- Gives an inductive switch something to see when a gripper jaw reaches a chosen position.
- Datum: centre of the jaw's cam slot, which is 6.8 mm wide, 4 mm high and 6.4 mm long, with 1.1 mm corner radii at its inner end.
- An M2 spindle runs along the slot, 1.5 mm to one side of centre. Turning it must shift the piece by at least 3.5 mm.
- An M1.6 clamp screw passes through, 1.5 mm to the other side.
- The switch, 5 mm in diameter, looks up from below. Its face is 2.7 mm under the slot's centre, and it senses up to 0.5 mm away.
- A track 3 mm wide is cut in the floor below, with its bottom 2.8 mm under the centre.
- No load but vibration; dry, some grease.
- 6,000 a year.

An inductive switch sees steel best, and a piece this small is mostly drilling and tapping, so it is free-cutting 11SMnPb30. It is milled on a carrier, then drilled and tapped in a jig, since it is too small to clamp singly.

The body is 6.5 x 3.8 mm, clear of the slot by 0.15 mm at each side and 0.1 mm above and below. The slot's walls keep it from turning, so the M2 thread makes it travel. A length of 2.4 mm leaves about 3.8 mm of adjustment in the 6.4 mm slot, since the slot's rounded corners stop it 0.2 mm short of the inner end.

The body alone would pass 0.8 mm from the switch. A tongue 2.4 mm wide reaches 0.5 mm lower, to 0.3 mm from it. It runs in the track with 0.4 mm below. The clamp screw passes through a plain 1.9 mm hole.

The model, in FreeCAD:

```python
"""Switching cam."""

import FreeCAD as App
import Part
from FreeCAD import Vector

CAM_SLOT_WIDTH = 6.8
CAM_SLOT_HEIGHT = 4
CAM_SCREW_Y = 1.5
CAM_GAP = 0.1
CAM_SIDE_GAP = 0.15
CAM_LENGTH, CAM_R, TONGUE_WIDTH, TONGUE_HEIGHT = 2.4, 0.5, 2.4, 0.5
CLAMP_HOLE_D = 1.9
SPINDLE_D = 2

INWARD = Vector(-1, 0, 0)

height = CAM_SLOT_HEIGHT - 2 * CAM_GAP
width = CAM_SLOT_WIDTH - 2 * CAM_SIDE_GAP

cam = Part.makeBox(CAM_LENGTH, width, height, Vector(-CAM_LENGTH / 2, -width / 2, -height / 2))
cam = cam.makeFillet(CAM_R, [e for e in cam.Edges if e.BoundBox.ZLength > height / 2])

tongue = Part.makeBox(
    CAM_LENGTH,
    TONGUE_WIDTH,
    2 * TONGUE_HEIGHT,
    Vector(-CAM_LENGTH / 2, -TONGUE_WIDTH / 2, -height / 2 - TONGUE_HEIGHT),
)
cam = cam.fuse(tongue).removeSplitter()

spindle_hole = Part.makeCylinder(SPINDLE_D / 2, CAM_LENGTH, Vector(CAM_LENGTH / 2, -CAM_SCREW_Y, 0), INWARD)
clamp_hole = Part.makeCylinder(CLAMP_HOLE_D / 2, CAM_LENGTH, Vector(CAM_LENGTH / 2, CAM_SCREW_Y, 0), INWARD)
cam = cam.cut(spindle_hole).cut(clamp_hole)

result = cam
Part.show(result)
```
